Round a wax tank that runs at 75 °C, with a cut-out at 95 °C, this frame forms the recess for the lid and keeps spilt wax out of the electronics below. From the middle of the rear panel's inner face, level with the tank's rim, the tank's flange is 513 x 154 x 1.9 mm, centred at y 89 and bedded all round in silicone sealant, over a body of 460 x 132 mm with a 4 mm radius under the flange; four M4 screws at x ±248, y 59 and 119 go through to steel supports whose tops are at z -4.9; the rear panel is 1.2 mm thick and ends at z -0.5 between x ±261, lower at the hinges, with 4 mm radii in the corners, and at z 12 beyond; inside it, a steel rail up to z -0.5 and the hinge screws take the room to y 4.5; and hinges 40 mm wide cross the rear edge at x ±160. The shut lid covers 519 mm by y -2.5 to 190 from z 2 upward, with a finger pocket 116 mm wide in its front edge from y 176, open towards the tank as far as the lid's own rib at y 166, which reaches down to z 2, and the hood above has an opening 522 mm wide, to y 191.5, with its underside at z 10.9 or higher. Yearly need: 2,000.

The tank's flange lies directly on this piece, so it is moulded in polycarbonate, which keeps its shape at the cut-out's 95 °C. The floor is 3 mm thick and fills the gap between flange and supports. Its 467 x 139 mm opening clears the tank's body and lets the flange's radius through.

The side and front walls stand in line with the hood's opening, 1.5 mm off the lid, and end just below the hood. At the rear a kerb rises 1.5 mm above the tank's rim, so a spill runs back into the tank before it passes the kerb. A film up to 1.9 mm deep stays outside the flange, whose bed of sealant keeps it from creeping underneath, and is wiped up. Over the kerb a lap reaches past the rear panel, so an overflow runs down outside, except at the two 42 mm gaps for the hinges and over the last 4 mm at each end, where the radii in the panel's corners leave no room for the lap. There it can run inside to the electronics, which the brief forbids, so silicone sealant must close these joints once the panel is on and before the hinges are: between this piece and the panel at the ends, and between this piece, the rail and the panel at the hinges.

A rib 116 mm long, 1 mm ahead of the flange, ends 0.5 mm below the lid and, together with the lid's own rib, keeps fingertips in the lid's pocket off hot metal.

The part in build123d (millimetres):

```python
"""Tank surround. The tank's rim, the brief's z 0, is at z 368 here; x and y are the brief's."""

from math import radians, tan
from build123d import *

CUT = Mode.SUBTRACT
UP = (0, 0, 1)
DOWN = (0, 0, -1)
SIDES = (-1, 1)
HALF = 280
TOP = 383
WALL = 3
SHUT_OFF = 3  # the side walls' rear ends lean by this many degrees, where the mould shuts on itself
TANK_BOLTS = [(248, -30), (248, 30)]  # from the tank's middle
M4_CLEAR = 4.5
PANEL_NOTCH_Z = 367.5
LID_X = 259.5
LID_Y = 190
LID_NOTCH = (58, 14)
LID_GAP = 1.5
HINGE_X = 160
HINGE_NOTCH = (42, 356)  # width and lower edge, in the rear panel
TANK = dict(size=(456, 128, 84), corner=28, floor=10, t=1.9, flange=(513, 154, 6))  # 4.8 L to the rim
TANK_Y, TANK_Z = 89, 368
SURROUND_Z = TANK_Z - TANK["t"]
SUPPORT_Z = SURROUND_Z - WALL
TANK_SCREWS = [(s * x, y) for x, y in TANK_BOLTS for s in SIDES]
KERB_Y, KERB_Z, LAP_Y, LAP_Z = 5.5, TANK_Z + 1.5, -1.8, PANEL_NOTCH_Z + 0.2
GUARD_Y = TANK_Y + TANK["flange"][1] / 2 + 1  # plastic ribs, one here and one in the lid, part the lid's finger pocket from hot metal


def outline(corners):
    """A closed outline; a third number rounds that corner."""
    with BuildSketch() as sketch:
        Polygon(*[c[:2] for c in corners], align=None)
        for x, y, *r in corners:
            if r:
                fillet(sketch.vertices().sort_by_distance((x, y, 0))[0], r[0])
    return sketch.sketch


def pad(axis, corners, start, end, mode=Mode.ADD):
    """An outline on the other two axes, extruded along this one."""
    plane, way = {"x": (Plane.YZ, 1), "y": (Plane.XZ, -1), "z": (Plane.XY, 1)}[axis]
    extrude(plane.offset(way * start) * outline(corners), end - start, dir=plane.z_dir * way, mode=mode)


def slab(at, size, height, r=0, taper=0, way=UP, mode=Mode.ADD):
    """A rectangle with round corners, extruded from its middle point and narrowing by taper."""
    with BuildSketch(Plane(at, (1, 0, 0), way)) as sketch:
        RectangleRounded(*size, r) if r else Rectangle(*size)
    extrude(sketch.sketch, height, taper=taper, mode=mode)


def holes(points, d, depth, way=UP):
    add([Solid.make_cylinder(d / 2, depth, Plane(p, z_dir=way)) for p in points], mode=CUT)


def surround_form(inset=0):
    """The recess that the lid lies in. Its rear kerb stands above the tank's rim, and laps over the rear panel."""
    y, z = KERB_Y + inset, KERB_Z if inset else LAP_Z
    with BuildPart() as part:
        slab((0, LID_Y / 2 - 10, TOP - 4.5), (2 * (LID_X + LID_GAP + WALL - inset), LID_Y + 20 + 2 * (LID_GAP + WALL - inset)), TOP - 4.5 - SUPPORT_Z - inset, 12.5 - inset, 1, DOWN)
        pad("x", [(-40, z - 10), (y + 10 * tan(radians(1)), z - 10), (y, z, *[WALL / 2] * (not inset)), (-40, z)], -HALF, HALF, CUT)
        fillet(part.edges().group_by(Axis.Z)[0], inset / 2 or WALL)
    return part.part


def surround_rear():
    """The open side, behind the walls' leaning ends."""
    with BuildPart() as part:
        pad("x", [(-60, LAP_Z), (0.2, LAP_Z), (0.2 + (TOP - LAP_Z) * tan(radians(SHUT_OFF)), TOP), (-60, TOP)], -2 * HALF, 2 * HALF)
    return part.part


with BuildPart() as part:
    add(surround_form())
    add([surround_form(WALL), surround_rear()], mode=CUT)
    inner, outer, end = HINGE_X - HINGE_NOTCH[0] / 2, HINGE_X + HINGE_NOTCH[0] / 2, LID_X - 3
    for a, b in ((-end, -outer), (-inner, inner), (outer, end)):
        pad("x", [(LAP_Y, LAP_Z), (1, LAP_Z), (1, KERB_Z), (LAP_Y, KERB_Z)], a, b)
    slab((0, GUARD_Y + 1, SURROUND_Z), (2 * LID_NOTCH[0], 2), KERB_Z - SURROUND_Z, taper=1)
    slab((0, TANK_Y, SURROUND_Z), (TANK["size"][0] + 11, TANK["size"][1] + 11), WALL, TANK["corner"] + 5.5, 1, DOWN, CUT)
    holes([(x, TANK_Y + y, SUPPORT_Z) for x, y in TANK_SCREWS], M4_CLEAR, WALL)

result = part.part
```
